Carries the pulsing rubber tube of a pool cleaner. Heights from the frame's seat, on the tube's axis, in mm; 60,000 a year.

- Frame: centring rim, bore 48.6, 6 high. Two opposite pairs of keys stand at radius 25.1 to 27.6 up to height 10, each pair 6.2 wide overall; they must stop rotation.
- Rubber tube, entering from below: flange 47.2 x 3, to be squeezed to 2.5; sealing ribs 44.5 across up to height 12.3, wanting 0.65 squeeze a side. It pulls upward with 78 N.
- Moving parts above it sweep 46.2.
- Sleeve, 51.8 across, stands at height 50. Its two lugs (5 wide, 3 high, 55.2 over both) sit at 54 and lock by a 20 degree turn.
- Screwed cover from height 37: seal bore 58.2, thread crest 56.1, root 57.9, pitch 3. O-ring 54 x 2.5.
- 0.8 bar outside pressure. Opened by wet hands.

This part keeps several round fits in line, so I want a stiff plastic with little shrinkage: ASA, injection moulded. The end face stands 2.5 mm over the seat and squeezes the rubber flange by 0.5 mm. Behind it a socket of 43.2 mm grips the sealing ribs, and the end's outside runs about 0.25 mm a side inside the frame's rim.

Above the socket the bore opens to 48 mm, clear of the moving parts. The wall there is 2.6 mm, and 0.8 bar on it gives 0.08 x 26.6 / 2.6 = 0.8 MPa. Sixteen ribs round the lower end give wet fingers a grip, and the frame's keys stand between them.

The O-ring groove is 54.5 mm across and 3.4 mm wide, which squeezes the cord by a quarter. The thread is 0.9 mm deep with 1.75 turns. Two L-shaped slots in the rim, 3.5 mm high, take the sleeve's lugs. Slides form thread, groove and slots; a plain core forms the inside.

The part in CadQuery (millimetres):

```python
"""Lower housing. The diaphragm goes in from below, and is pushed home by its flange.
z runs up the tube's axis, and the frame's seat is at z = 10: take 10 off for heights from the seat."""

import cadquery as cq

DRAFT = 0.75
SEAT_BORE = 24.3
SEAT_RIM_S = 16
THREAD_PITCH, THREAD_DEPTH, THREAD_CREST, THREAD_PLAY = 3, 0.9, 0.7, 0.15  # a moulded thread, as deep as the cover's will strip off its core
GRIP_RIBS, GRIP_R = 16, 26.5
SOCKET_R, SOCKET_S, CHAMBER_R, SLEEVE_R = 21.6, (12.5, 23), 24, 25.9
SPLIT_S = 47
HOUSING_R = 32
CASSETTE_THREAD_R, CASSETTE_THREAD_S, CASSETTE_TURNS, NEST_S, NEST_TOP_S = 27.9, 55.2, 1.75, 60, 70
NEST = [(SLEEVE_R + 0.6, NEST_TOP_S), (SLEEVE_R + 0.25, NEST_TOP_S - 1), (SLEEVE_R + 0.12, NEST_S)]  # the bore that takes the locating sleeve
SEAL_S = 50.2
GLAND = (1.85, 3.4)
SEAL_SEAT_R = CASSETTE_THREAD_R + THREAD_DEPTH + 2 * THREAD_PLAY
TWIST_LUG_S = 64
TWIST_ENTRY = (5.2, 12.4)


def spun(*points):
    """A solid of revolution about z, through corners (radius, z)."""
    return cq.Workplane("XZ").polyline(points).close().revolve(360, (0, 0, 0), (0, 1, 0))


def rib(span, thick, root, tip):
    """A rib along z that spans these x, thinning from its root to its tip."""
    down = cq.Plane(origin=(sum(span) / 2, 0, root), xDir=(1, 0, 0), normal=(0, 0, -1))
    return cq.Workplane(down).rect(span[1] - span[0], thick).extrude(root - tip, taper=DRAFT)


def thread_ridge(root, start, turns):
    """The ridge of a right-hand moulded thread on the root radius of its male part."""
    flank, sunk = 0.6, THREAD_DEPTH + 0.6
    crest = root + THREAD_DEPTH
    foot = crest - sunk
    half = THREAD_CREST / 2
    helix = cq.Wire.makeHelix(THREAD_PITCH, THREAD_PITCH * turns, root, center=cq.Vector(0, 0, start))
    return (
        cq.Workplane("XZ")
        .polyline([(foot, start - half - flank * sunk), (crest, start - half),
                   (crest, start + half), (foot, start + half + flank * sunk)])
        .close()
        .sweep(cq.Workplane(obj=helix), isFrenet=True)
    )


def twist_slots():
    """Two L-shaped slots in the lower housing's rim, for the lugs of the locating sleeve"""
    (near, far), floor, roof = TWIST_ENTRY, TWIST_LUG_S - 1.75, TWIST_LUG_S + 1.75
    slot = (
        cq.Workplane("YZ", origin=(18, 0, 0))
        .polyline([(-2.8, floor), (far, floor), (far, NEST_TOP_S + 1), (near, NEST_TOP_S + 1), (near, roof), (-2.8, roof)])
        .close()
        .extrude(12)
    )
    return slot.union(slot.rotate((0, 0, 0), (0, 0, 1), 180))


root, spigot, (end, socket), (depth, width) = CASSETTE_THREAD_R, SEAT_BORE - 0.15, SOCKET_S, GLAND
land, groove, (low, high) = SEAL_SEAT_R - THREAD_PLAY, SEAL_SEAT_R - depth, (SEAL_S - width / 2, SEAL_S + width / 2)
housing = spun((SOCKET_R + 0.5, end), (spigot - 0.6, end), (spigot - 0.1, end + 1),
               (spigot + 0.1, socket), (GRIP_R + 0.1, 27), (GRIP_R + 0.4, SPLIT_S - 5), (HOUSING_R, SPLIT_S - 1.8), (HOUSING_R, SPLIT_S - 0.1),
               (land, SPLIT_S), (land, low - 0.05), (groove, low + 0.05), (groove, high - 0.05),
               (land, high + 0.05), (land, high + 0.9), (root, high + 1.6),
               (root, NEST_TOP_S), *NEST, (CHAMBER_R + 0.35, NEST_S), (CHAMBER_R, 27.5), (SOCKET_R + 0.1, socket), (SOCKET_R, end + 1.5))
housing = housing.union(thread_ridge(root, CASSETTE_THREAD_S, CASSETTE_TURNS))

# grip ribs, which end just over the rim of the frame's seat
grip_rib = rib((SOCKET_R, GRIP_R), 2.4, 27.5, SEAT_RIM_S + 0.6).cut(
    spun((0, end), (SOCKET_R + 1, end), (SOCKET_R + 1, socket), (CHAMBER_R + 1.2, 27.5), (0, 27.5))
)
grip_ribs = (
    cq.Workplane("XY")
    .polarArray(0, 180 / GRIP_RIBS, 360, GRIP_RIBS)
    .eachpoint(lambda loc: grip_rib.val().moved(loc))
)
housing = housing.union(grip_ribs).cut(twist_slots())

result = housing
```
